Background: a two-part strut pushes a valve's carriage shut, then locks by folding 3° past straight. This is the half next to the carriage, and it has to make the stop. Datum: the knee pin, with x toward the carriage pin.

- Knee pin (0, 0) and carriage pin (26, 0), both 3.96 mm.
- It works in slots 4.2 mm wide at both ends. Behind the carriage pin there is 5.5 mm of room.
- A stop pin of 3.96 mm belongs to the other half. In the locked position it stands at (−8.04, 0.58) and must be met from below, exactly there.
- The link then folds through 141°, after which the stop pin stands at (6.6, 4.6) and must be free.
- Loads: 870 N of thrust along x; up to 840 N on the stop pin.
- Runs dry in high vacuum, baked at 200 °C. No setting at assembly.

The stop works without adjustment, so it is cut into the link itself: a dog that reaches 9.5 mm back past the knee. Its face lies 1.4 mm below the centre line, which is the stop pin's height less its radius.

The dog is the weak place. At its root it is 3.6 mm deep and 4 mm thick, and 840 N acts 3 mm away: 840 · 3 / 8.6 = 293 MPa. Annealed 304L would yield there. Aged 17-4PH doesn't, and a 2 mm fillet eases the corner.

The rest is a 10 mm bar with round ends, laser-cut from 4 mm sheet, which leaves 0.1 mm of play on each side in its slots. Both pin holes are reamed, and set 0.02 mm outward to make up for play under thrust.

A round notch of 3.6 mm radius in the upper edge clears the stop pin by about 1 mm when folded.

The model, in OpenSCAD:

```openscad
// Lower link. The dog reaches back past the knee, and meets the stop pin just over centre.

$fn = 96;

PLAY = 0.04;
PIN_D = 4;
THICK = 4;
BEAR = PLAY / 2;  // the seating thrust presses each pin to one side of its hole, so the holes that carry it lie so much further out
LINK_W = 10;
LOWER_L = 26;
OVER_CENTRE = 3;
STOP_BACK = 8;
STOP_OFF = 1;
DOG_L = 9.5;
DOG_TIP = 1.5;
DOG_FILLET = 2;
NOTCH_X = 6.2;
NOTCH_R = 3.6;
eps = 0.01;

face = STOP_OFF * cos(OVER_CENTRE) - STOP_BACK * sin(OVER_CENTRE) - (PIN_D - PLAY) / 2;

module link(length, width = LINK_W) {
    hull()
        for (x = [0, length])
            translate([x, 0])
                circle(d = width);
}

module dog() {
    polygon([
        [0, face],
        [-DOG_L, face],
        [-DOG_L, face - DOG_TIP],
        [-LINK_W / 2, -LINK_W / 2],
        [0, -LINK_W / 2]
    ]);
}

difference() {
    linear_extrude(THICK)
        // fillet the inner corner between the dog and the link's round end
        offset(r = -DOG_FILLET)
            offset(delta = DOG_FILLET)
                union() {
                    link(LOWER_L);
                    dog();
                }

    for (x = [-BEAR, LOWER_L + BEAR])
        translate([x, 0, -eps])
            cylinder(d = PIN_D, h = THICK + 2 * eps);

    translate([NOTCH_X, LINK_W / 2, -eps])
        cylinder(r = NOTCH_R, h = THICK + 2 * eps);  // clears the stop pin when folded
}
```
